- A humanoid robot's hip fork is driven on one side of a drum-shaped drive. This part closes the fork on the other side and lets it turn on a stub there.
- Datum: the hip axis, on the fork's end face; z points outward.
- Stub: 20 mm, with a ball bearing 20 x 32 x 7 that lies from z = 0 to 7. The bearing must not escape outward.
- The drum's end face stands 1 mm behind z = 0 and doesn't turn with the fork.
- Fork: two M5 threads on the end face, 38 mm apart on a line 71 mm from the axis.
- Load: up to 2 kN across the axis, from one leg's weight and the sideways hip torque.
- The same part should serve left and right hips: 100 a year.

A flat link between a bearing and two screws is enough, as two dowel pins also lock it to the fork, so I mill it from 7075 bar in two set-ups. It is symmetric about its long axis and fits either hip.

The plate is 8 mm thick: 7 mm for the bearing and a 1 mm lip with a 28 mm opening, which keeps the bearing in. The seat is cut 0.02 mm under 32 mm for a press fit. Round it the hub has a 27 mm radius, which leaves 11 mm of wall for the 2 kN.

From the hub the outline runs straight to two ears of 7.5 mm radius. The M5 heads are sunk 5 mm and clamp 3 mm of metal, so they end flush with the outer face. Between hub and ears a 2 mm deep pocket takes out weight and leaves 6 mm. The inner face stays flat, because the drum stands 1 mm behind it.

The screws alone don't hold the 2 kN in every pose. With the thigh raised it acts square to the link: 2 kN x 71 mm = 142 N m, which over 38 mm is 3.7 kN on each screw, or 3.9 kN with its half of the load. An M5 of class 12.9 clamps with about 12 kN and holds 1.8 kN at a friction of 0.15, so on its screws alone the link slips at about 0.9 kN. Two hardened dowel pins, 4 x 12 mm, therefore sit between the screws, 22 mm apart on the same line. I drill their holes 3.8 mm wide; at assembly, with the bearing on the stub and the screws tight, they are drilled on into the fork and reamed to 4 mm through both parts, so each link stays with its fork. The pins end 1 mm under the outer face and reach 5 mm into the fork, where a drop of retaining compound holds them. I ask the fork's designer for room for these two holes, 5 mm deep at full size and 7 mm with the drill's tip. Even without friction each pin takes 6.5 kN, which is 520 MPa of shear in the pin and 325 MPa of pressure on the 7075; both can bear that.

The part in CadQuery (millimetres):

```python
"""Hip cheek."""

import math
import cadquery as cq

LEAD_IN = 0.4  # chamfer of bores, pilots and shaft ends
CLEARANCE = 5.5  # M5
COUNTERBORE = 9.2
STUB_BEARING = 32
STUB_WIDTH = 7
CHEEK = STUB_WIDTH + 1
DOWEL, DOWEL_SPACING = 4, 22  # the two pins that lock the hip's cheek to its fork

reach, half = 71, 19
hub, ear = 27, 7.5
grip = 3
seat = STUB_BEARING - 0.02  # N7


def belt(z, *wheels):
    """An outline at height z that runs anticlockwise round circles (u, v, radius)."""
    tangents = []
    for (u0, v0, r0), (u1, v1, r1) in zip(wheels, wheels[1:] + wheels[:1]):
        tangents.append(math.atan2(v1 - v0, u1 - u0) - math.asin((r1 - r0) / math.hypot(u1 - u0, v1 - v0)))
    outline = cq.Workplane("XY", origin=(0, 0, z))
    for k, (u, v, r) in enumerate(wheels):
        a, b = tangents[k - 1], tangents[k]
        turn = (b - a) % math.tau
        start, middle, end = [(u + r * math.sin(t), v - r * math.cos(t)) for t in (a, a + turn / 2, b)]
        outline = outline.lineTo(*start) if k else outline.moveTo(*start)
        outline = outline.threePointArc(middle, end)
    return outline.close()


cheek = belt(0, (0, 0, hub), (half, reach, ear), (-half, reach, ear)).extrude(CHEEK)
pocket = belt(CHEEK - 2, (0, hub + 5, half / 2), (0, reach - 14, half / 2 + 1)).extrude(2)

bore = (
    cq.Workplane("XZ")
    .polyline([
        (0, CHEEK),
        (STUB_BEARING / 2 - 2, CHEEK),
        (STUB_BEARING / 2 - 2, STUB_WIDTH),
        (seat / 2, STUB_WIDTH),
        (seat / 2, LEAD_IN),
        (seat / 2 + LEAD_IN, 0),
        (0, 0),
    ])
    .close()
    .revolve(360, (0, 0, 0), (0, 1, 0))
)

result = (
    cheek.cut(pocket)
    .cut(bore)
    .faces(">Z")
    .workplane(origin=(0, 0, CHEEK))
    .pushPoints([(half, reach), (-half, reach)])
    .cboreHole(CLEARANCE, COUNTERBORE, CHEEK - grip)
    # drilled 3.8, then reamed together with the fork
    .faces(">Z")
    .workplane(origin=(0, 0, CHEEK))
    .pushPoints([(DOWEL_SPACING / 2, reach), (-DOWEL_SPACING / 2, reach)])
    .hole(DOWEL)
)
```
